Right-handed users of our microscope raise and lower the stage with this knob. It sits on the end of the focus shaft, inboard of a fine knob on the same axis.

Distances are outward from the middle of the instrument. The brass shaft is 11.95 mm in diameter, with a flat 4.2 mm from its axis from 41.6 to its end at 49.6. Behind it a bush of 22 mm diameter ends at 41.5. A 3 mm fine shaft comes out of the hollow focus shaft, turns separately, and carries the fine knob, 46.5 mm across, from 52.6 outward. On this side the fine shaft has no bearing but our knob. The stand has a round recess of 54 mm with its floor at 40; the wall around it reaches 42.2.

Turning takes about 310 N mm. Students may force it with 1 N m against a stop without breaking anything. Hands and 70% ethanol touch it daily, at 5 to 40 °C. Plan for 3,000 a year.

The knob fills the 11 mm between bush and fine knob: it is 10.5 mm long, with its open side toward the stand. At 50 mm diameter it turns freely in the 54 mm recess, and 310 N mm takes 310 / 25 = 12 N at the rim. Thirty-six flutes, 0.5 mm deep, give grip.

It is moulded in acetal as a cup. Rim, end wall and hub are about 2.5 mm thick, to cool evenly; only at its flat is the hub thicker, 4.3 mm. A 3.2 mm hole carries the end of the fine shaft and lets it turn, with 0.1 mm of play all round.

The hub has a D-shaped bore for the shaft's flat. Its last 3 mm are 0.09 mm tight and hold the knob on by themselves; the rest is drafted, so the core draws and the shaft enters easily.

The forced 1 N m is the hard case. On the tight 3 mm alone, the flat's edge sees 3 x 1000 / (3 x 4.25²) = 55 MPa. Acetal yields at about 65 MPa, and sooner when warm, so little is in hand. Once the full 8 mm has bedded in, it is 21 MPa. This is to be tested.

Ethanol decides the material. Pressed on, the hub stays stretched by 0.09 / 11.86 = 0.8%, and ABS under lasting tension can crack when alcohol wets it. Acetal stands up to alcohol, even when stretched like this. It shrinks by about 2% in the mould, against 0.5% for ABS, and the mould is cut larger for that. The model below has the finished sizes.

The model, in OpenSCAD:

```openscad
// Right coarse knob, moulded in acetal; sizes are as finished, without the mould's allowance for shrinkage.
// z = 0 is its open rim, 41.6 mm from the middle of the instrument; z runs outward.

$fn = 96;

PLAY = 0.05;
SOFT_PRESS = 0.09;
KNOB_WALL = 2.2;
FINE_D = 3;
eps = 0.01;

// Outside diameters, from the rim up
d0 = 50;
d1 = 49;
high = 10.5;
rounding = 0.8;

// Hub: outside, bore, flat, from, to
across = 17;
bore = 12 - PLAY - SOFT_PRESS;
flat = 4.2;
z0 = 0;
z1 = 8;

// Flutes: count, width, from, to
count = 36;
width = 2.6;
f0 = 1;
f1 = 10.5;

top = 2.5;
hole = FINE_D + 0.2;
room = high - top;

function d_at(z) = d0 + (d1 - d0) * z / high;

// The outside cone, with its top edge rounded.
module outside() {
    lean = atan2((d0 - d1) / 2, high);
    z = high - rounding;
    x = d_at(z) / 2 - rounding / cos(lean);
    steps = 8;
    rotate_extrude($fn = 180)
        polygon([
            [0, 0],
            [d0 / 2, 0],
            for (i = [0 : steps])
                let (a = lean + (90 - lean) * i / steps)
                [x + rounding * cos(a), z + rounding * sin(a)],
            [0, high]
        ]);
}

// Grip flutes along a cone, between the axes.
module flutes(depth = 0.5) {
    rise = f1 + 1 - f0;
    run = (d_at(f1 + 1) - d_at(f0)) / 2;
    for (k = [0 : count - 1])
        rotate([0, 0, (k + 0.5) * 360 / count])
            translate([d_at(f0) / 2 + width / 2 - depth, 0, f0])
                rotate([0, atan2(run, rise), 0])
                    cylinder(d = width, h = norm([run, rise]), $fn = 48);
}

module cavity() {
    rim = min(d_at(f0) + 0.04 * f0, d0) - 2 * KNOB_WALL - 0.4;
    end = d_at(room) - 2 * KNOB_WALL - 0.4;
    rotate_extrude($fn = 180)
        polygon([[0, -eps], [rim / 2, -eps], [rim / 2, 0], [end / 2, room], [0, room]]);
}

module hub() {
    h = room - z0 + eps;
    translate([0, 0, z0])
        cylinder(d1 = across, d2 = across + 0.04 * h, h = h);
}

// The seat for a shaft's end with one flat, toward +x; drafted up to its last 3 mm.
module flatted(d, flat, z0, z1) {
    grip = z1 - 3;
    wider = 0.01 * (grip - z0);
    difference() {
        rotate_extrude()
            polygon([
                [0, z0 - eps], [d / 2 + wider, z0 - eps], [d / 2 + wider, z0],
                [d / 2, grip], [d / 2, z1], [0, z1]
            ]);
        rotate([90, 0, 0])
            linear_extrude(2 * d, center = true)
                polygon([
                    [flat + wider, z0 - 2 * eps], [d, z0 - 2 * eps], [d, z1 + eps],
                    [flat, z1 + eps], [flat, grip], [flat + wider, z0]
                ]);
    }
}

difference() {
    union() {
        difference() {
            outside();
            flutes();
            cavity();
        }
        hub();
    }
    flatted(bore, flat, z0, z1);
    translate([0, 0, z0 - eps])
        cylinder(d = hole, h = high - z0 + 2 * eps);
}
```
